We need the piece that joins a 200 mm robot's fixed head to its torso. Datum: the torso's flat top, on the neck's own centre line.

In the top is a socket 7.8 mm wide, 9.5 mm fore and aft and 1.3 mm deep, with 2.25 mm corners, and two 1.6 mm pilot holes at 5.7 mm left and right. A slot 5.3 mm wide takes the eyes' lead down from the socket and is open to the torso's back. The jaw above has a round recess, 16.2 mm across and 0.7 mm deep, and 2.3 mm holes over the pilots. Leave 3 to 6 mm between torso and jaw.

The eyes' lead runs down the middle, and its plug, 5.9 × 4.5 mm, must pass. Pupils push the head with up to 20 N, at worst 33 mm above the jaw's underside. The head must not twist. We build 200 robots a year.

A push on top of the head tips it over the neck's rim, so I want the neck wide and short. It fills the jaw's recess at 16 mm across and leaves a gap of 3.5 mm, near the low end. The moment is then 20 N × 36.5 mm = 0.73 N m. Behind, the rim bears only beside the torso's slot, 7.5 mm from the screws. That makes 97 N, shared by two screws that run through jaw and neck into the torso.

An oblong spigot, 7.5 × 9.2 mm and 1.2 mm long, fits the socket and centres the neck; a round one with the same wall would run into the screw holes. The jaw's recess is round, so the two screws stop the head's twist. Tight, they clamp it; should they slacken, the 0.15 mm round them lets it turn about 1.5° each way. The way through the middle is 5.3 × 7 mm and passes the plug with about 0.4 mm a side or more. Screw holes of 2.3 mm leave 1.15 mm of wall outside them.

Sintered PA12 needs no mould, and building it upright keeps the bores round.

CAD program (CadQuery, mm):

```python
"""Neck."""

import cadquery as cq

CLEAR_D = 2.3
NECK_D = 16
NECK_H = 3.5
NECK_SCREW_X = 5.7
NECK_WAY, SPIGOT_WALL, SPIGOT_H, NECK_RECESS = (5.3, 7, 1), 1.1, 1.2, 0.7  # the way passes the eyes' plug


def neck_way(more=0):
    """The outline of the way for the eyes' lead, or a wider one."""
    return (
        cq.Sketch()
        .rect(NECK_WAY[0] + 2 * more, NECK_WAY[1] + 2 * more)
        .vertices()
        .fillet(NECK_WAY[2] + more)
        .reset()
    )


top = NECK_H + NECK_RECESS
way = cq.Workplane("XY", origin=(0, 0, -SPIGOT_H)).placeSketch(neck_way()).extrude(top + SPIGOT_H)
spigot = cq.Workplane("XY").placeSketch(neck_way(SPIGOT_WALL)).extrude(-SPIGOT_H)

result = (
    cq.Workplane("XY")
    .circle(NECK_D / 2)
    .extrude(top)
    .union(spigot)
    .faces("<Z or >Z")
    .edges()
    .chamfer(0.3)
    .cut(way)
    .faces(">Z")
    .workplane(origin=(0, 0, top))
    .pushPoints([(-NECK_SCREW_X, 0), (NECK_SCREW_X, 0)])
    .hole(CLEAR_D)
)
```
